- Holds six guard bars across the water intake under a fast rescue craft.
- Datum: middle of the intake, on the flat keel; x aft.
- Intake: 126 long, 70 wide, corner radius 10. It must stay clear apart from the bars.
- Bars: 3 mm aluminium sheet, at a pitch of 10.4 across the boat. Each has a tab 9 long and 3 high at x ±72.5, pointing up.
- Threads above the keel: six M4, at x −67, 0 and 69, y ±44.
- The keel's flat is 110 wide. Another plate starts at x = 105.
- Water meets it from ahead at 40 km/h. The craft, 20 kg, is dragged over slipways on the bars.
- Seawater; 300 needed yearly.

This is a flat ring that has to hold bars firmly and disturb little water. I laser-cut it from 4 mm 5052, which welds to the aluminium bars and resists seawater, and anodise it once the bars are in.

Twelve slots, 9.3 x 3.3 mm, take the tabs with 0.3 mm of play and set the pitch without a welding gauge. About 4.8 mm of metal remains between each slot and the intake, and as much behind the aft row.

The plate is 104 wide, inside the keel's flat. At 4 mm it is thick enough to sink M4 countersunk heads, so no screw catches on a slipway.

A square front edge would be a 4 mm step in the stream. I extend the plate 28 mm forward and mill its underside to a 0.4 mm nose, a slope of 7.3 degrees. The ramp ends ahead of the first screws.

The part in build123d (millimetres):

```python
"""Grate frame. z = 0 is its underside, z points up, and the keel lies on its top at z = 4."""

import math
from build123d import *

CLEAR = {3: 3.4, 4: 4.5, 5: 5.5, 8: 9}  # clearance holes
BORE = 70
INTAKE_X, INTAKE_L, INTAKE_R = 1117, 126, 10
BASE_HALF = 52
BASE_LAND = 19
BASE_SCREWS = [(INTAKE_X + x, side * 44) for x in (-67, 0, 69) for side in (-1, 1)]
GRATE_T = 4
BARS = 6
BAR_T = 3
BAR_PITCH = 10.4
BAR_TAB = 9
BAR_TAB_X = 72.5
NOSE_T = 0.4
GRATE_RAMP = 28
BAR_YS = [(k - (BARS - 1) / 2) * BAR_PITCH for k in range(BARS)]
COUNTERSINK_D = 9  # ISO 10642 M4


def ramp_plane(thick, length):
    """The face of a ramp on a plate's underside, from the plate's leading edge on the hull's side; z points out of the metal."""
    return Pos(0, 0, -NOSE_T) * Rot(0, math.degrees(math.atan2(thick - NOSE_T, length)), 0) * Rot(180, 0, 0)


GRATE_NOSE = Pos(-INTAKE_L / 2 - BASE_LAND - GRATE_RAMP, 0, GRATE_T) * ramp_plane(GRATE_T, GRATE_RAMP)

with BuildPart() as frame:
    with BuildSketch():
        with Locations((-GRATE_RAMP / 2, 0)):
            RectangleRounded(INTAKE_L + 2 * BASE_LAND + GRATE_RAMP, 2 * BASE_HALF, 8)
        RectangleRounded(INTAKE_L, BORE, INTAKE_R, mode=Mode.SUBTRACT)
        with Locations(*[(way * BAR_TAB_X, y) for way in (-1, 1) for y in BAR_YS]):
            Rectangle(BAR_TAB + 0.3, BAR_T + 0.3, mode=Mode.SUBTRACT)
    extrude(amount=GRATE_T)
    split(bisect_by=Plane(GRATE_NOSE), keep=Keep.BOTTOM)
    with Locations(*[Location((x - INTAKE_X, y, 0), (180, 0, 0)) for x, y in BASE_SCREWS]):
        CounterSinkHole(CLEAR[4] / 2, COUNTERSINK_D / 2, counter_sink_angle=90)

result = frame.part
```
